We need the moving stem of a small gas valve that opens fully in three turns and can be set finely by hand. Measure from the face where the bonnet seats.

- **Inward:** a 10 mm reamed bore runs from 16 to 29 mm deep. A 3.5 mm side port enters it at 27 mm. The seat is the edge of a 4 mm hole at 30 mm, in brass or 303 stainless.
- **Bonnet:** an M8 x 1 thread runs from 11 mm deep to 8 mm outside, then a 6.1 mm guide bore to 24 or 28 mm outside.
- **Knob:** 6 mm bore, from 36 to 49 mm outside, with a 2 mm cross hole at 41 mm.

The gas is dry, from vacuum to 4 bar, and must not escape past the stem. The stem must not come out when opened too far. Quantity: 800 a year.

Gas at 4 bar on the 10 mm bore pushes outward with only 31 N, so sealing and fine control decide the shape. I turn it from 420 stainless and passivate it.

The cone grows from 3 to 6 mm over 4.5 mm and meets the 4 mm seat edge at 30 mm. Behind it a 6 mm shank leaves room for gas to reach the side port.

A 9.8 mm collar carries a groove 7.6 mm in diameter and 2 mm wide. A 1.5 mm O-ring cord is squeezed 20 % there, and the seal lies inside the thread, so the thread stays out of the gas. The collar ends 14 mm deep. After 3 mm of lift it meets the bonnet's inner end, which gives three turns and keeps the stem in.

The M8 x 1 thread has a relief at the collar. The 5.96 mm stem runs in the guide bore and is cross-drilled 2 mm for the knob's pin.

CAD program (build123d, mm):

```python
"""Needle."""

from collections import namedtuple
from math import copysign
from build123d import *

Thread = namedtuple("Thread", "d pitch start end")
BREAK = 0.5  # edge chamfer
RUN = 0.04
SPRING_PIN_D = 2
VALVE_LIFT = 3
BONNET_STUD = Thread(16, 1, 0, -11)
VALVE_BORE = 10
VALVE_SEAT = -30
SEAT_D = 4
NEEDLE_STUD = Thread(8, 1, BONNET_STUD.end - VALVE_LIFT, 2)
NEEDLE_GROOVE, NEEDLE_GROOVE_D, NEEDLE_D, NEEDLE_END = -21.5, 7.6, 6, 48
KNOB_PIN_Z = 41
KNOB_HUB = 16


def past(thread, pitches):
    """The z that lies so many pitches beyond a thread's end."""
    return thread.end + pitches * copysign(thread.pitch, thread.end - thread.start)


def turned(z, *steps, on=Plane.XY, mode=Mode.ADD):
    """Revolves, from z on, cylinders (diameter, to z) and cones (diameter, diameter, to z)."""
    points = [(0, z)]
    for *d, to in steps:
        points += [(d[0] / 2, z), (d[-1] / 2, to)]
        z = to
    with BuildSketch(Plane(on.origin, on.x_dir, -on.y_dir)) as section:
        Polygon(*dict.fromkeys(points + [(0, z)]), align=None)
    revolve(section.sketch, Axis(on.origin, on.z_dir), mode=mode)


def stud(thread):
    """A male thread with a relief of two pitches at its shoulder and a chamfered tip."""
    root, relief = thread.d - 1.5 * thread.pitch, thread.start + past(thread, 2) - thread.end
    turned(thread.start, (root, relief), (thread.d, past(thread, -0.75)), (thread.d, root, thread.end))


def rims(piece, *places):
    """The round edges about the z axis at each (diameter, z)."""
    return [e for e in piece.edges().filter_by(GeomType.CIRCLE)
            if any(abs(2 * e.radius - d) < 0.001 and (e.arc_center - (0, 0, z)).length < 0.001 for d, z in places)]


collar = VALVE_BORE - 0.2
with BuildPart() as needle:
    turned(VALVE_SEAT - 1.5, (SEAT_D - 1, SEAT_D + 2, VALVE_SEAT + 3), (SEAT_D + 2, NEEDLE_GROOVE - 3), (collar, NEEDLE_GROOVE - 1),
           (NEEDLE_GROOVE_D, NEEDLE_GROOVE + 1), (collar, NEEDLE_STUD.start), (NEEDLE_D - RUN, NEEDLE_END))
    chamfer(rims(needle, (NEEDLE_D - RUN, NEEDLE_END)), BREAK)
    stud(NEEDLE_STUD)
    with Locations((0, 0, KNOB_PIN_Z)):
        Cylinder(SPRING_PIN_D / 2, KNOB_HUB, rotation=(90, 0, 0), mode=Mode.SUBTRACT)

result = needle.part
```
